A woodworking machining centre of 3050 kg stands on ten levelling screws. This part carries one of them, an M24 screw, inside a hollow welded steel foot, and also passes an M16 floor anchor. Measured from the screw's axis, the foot's two upright plates have their inner faces 150 mm to either side and reach 60 mm each way in depth; a levelling pad of 80 mm diameter lies underneath, which the anchor must clear, and 27 mm of height is free between the pad's top and the screw's lock nut. While the machine is being levelled one foot may take a quarter of its weight, 7.5 kN; 360 are needed a year.

The load enters at the middle and leaves at the two uprights, so the part is a short beam 300 mm long. I cut it from 25 mm S235 plate by laser and weld it between the uprights, which it fills at 120 mm depth.

Taken as simply supported, it sees 7500 N x 300 / 4 = 563 N m. The weakest section is at the screw hole: (120 - 24) x 25² / 6 = 10,000 mm³, which gives 56 MPa. The same 25 mm gives the M24 thread a full diameter of engagement, so no nut has to be welded on.

The anchor hole is 18 mm, for an M16 anchor with some play, and lies 90 mm from the screw. That leaves 41 mm between its edge and the levelling pad, enough for a drill in the floor. The thread is cut in a jig after the laser, and the cut edges are broken by 0.3 mm.

The part in CadQuery (millimetres):

```python
"""Sole plate."""

import cadquery as cq

EDGE_BREAK = 0.3  # laser-cut edges that a hand can meet are broken with a hand tool before bending or welding
PLATE_T = 10
FOOT_L = 320
FOOT_W = 120
SOLE_T = 25
ANCHOR_D, ANCHOR_Y = 18, 90  # for the site's M16 floor anchors

result = (
    cq.Workplane("XY")
    .box(FOOT_W, FOOT_L - 2 * PLATE_T, SOLE_T, centered=(True, True, False))
    .faces("|Z")
    .edges()
    .chamfer(EDGE_BREAK)
    .faces(">Z")
    .workplane()
    .hole(24)
    .pushPoints([(0, ANCHOR_Y)])
    .hole(ANCHOR_D)
)
```
